An exoskeleton's arm frame stands on a ball joint at the hip. The ball is 12 mm wide with an 8 mm bore, and an M8 x 25 cap screw comes through it from outside. I need the part that this screw goes into.

It sits in a printed nylon bracket on the belt. Measured outward from the belt's face, the bracket ends at 14.5 mm and the ball's inner face lies at 15 mm. At its outer end the bracket is 19 mm across, so stay under 13 mm there. Near the belt it widens, and you may use 25 mm. The part goes in from the belt side before the bracket is mounted. The joint carries about 220 N across the screw, and the screw must stay tight. We need two a year.

Nylon creeps under a tight screw, so the clamping force must not pass through the bracket. The bush ends level with the ball's inner face, 0.5 mm proud of the bracket, and the screw pulls the ball straight against it. Force then runs from head to ball to bush and back through the thread.

It is 14.5 mm long and tapped M8 right through. The screw leaves 25 - 12 = 13 mm for the thread, over one and a half diameters in aluminium. The body is 12 mm across. A 19 mm flange, 3 mm thick, sits at the belt end, so the bush can't be drawn out through the bracket. Adhesive keeps it from turning.

Everything is round about one axis, so it is turned, tapped and parted from bar in one chucking.

CAD program (build123d, mm):

```python
"""Hip bush. z runs outward from the flange's end face, which lies 0.5 mm out from the belt's face."""

import math
from build123d import *

BUSH_D = 12
BUSH_L = 14.5
BUSH_FLANGE_D = 19.05
BUSH_FLANGE = 3


def outline(*corners):
    """A face through (x, y) or (x, y, corner radius)."""
    points, bends = [Vector(*c[:2]) for c in corners], []
    for k, (p, c) in enumerate(zip(points, corners)):
        a, b, r = (points[k - 1] - p).normalized(), (points[(k + 1) % len(points)] - p).normalized(), c[2] if len(c) > 2 else 0
        half = math.radians(a.get_angle(b)) / 2
        bends.append((p + a * (r / math.tan(half)), p + (a + b).normalized() * (r / math.sin(half) - r), p + b * (r / math.tan(half))) if r else (p, None, p))
    edges = []
    for (first, middle, last), following in zip(bends, bends[1:] + bends[:1]):
        edges += [Edge.make_three_point_arc(first, middle, last)] if middle is not None else []
        edges += [Edge.make_line(last, following[0])] if (last - following[0]).length > 1e-6 else []
    face = Face(Wire(edges))
    return face if face.normal_at().Z > 0 else -face


def turned(profile, place=Pos(), mode=Mode.ADD):
    """Revolves (radius, height) corners about the place's z."""
    add(Solid.revolve(outline(*profile).moved(Location(Plane.XZ)), 360, Axis.Z).moved(place), mode=mode)


r, flange = BUSH_D / 2, BUSH_FLANGE_D / 2
with BuildPart() as piece:
    turned([(4, 0), (flange, 0), (flange, BUSH_FLANGE), (r, BUSH_FLANGE), (r, BUSH_L - 0.3), (r - 0.3, BUSH_L), (4, BUSH_L)])

result = piece.part
```
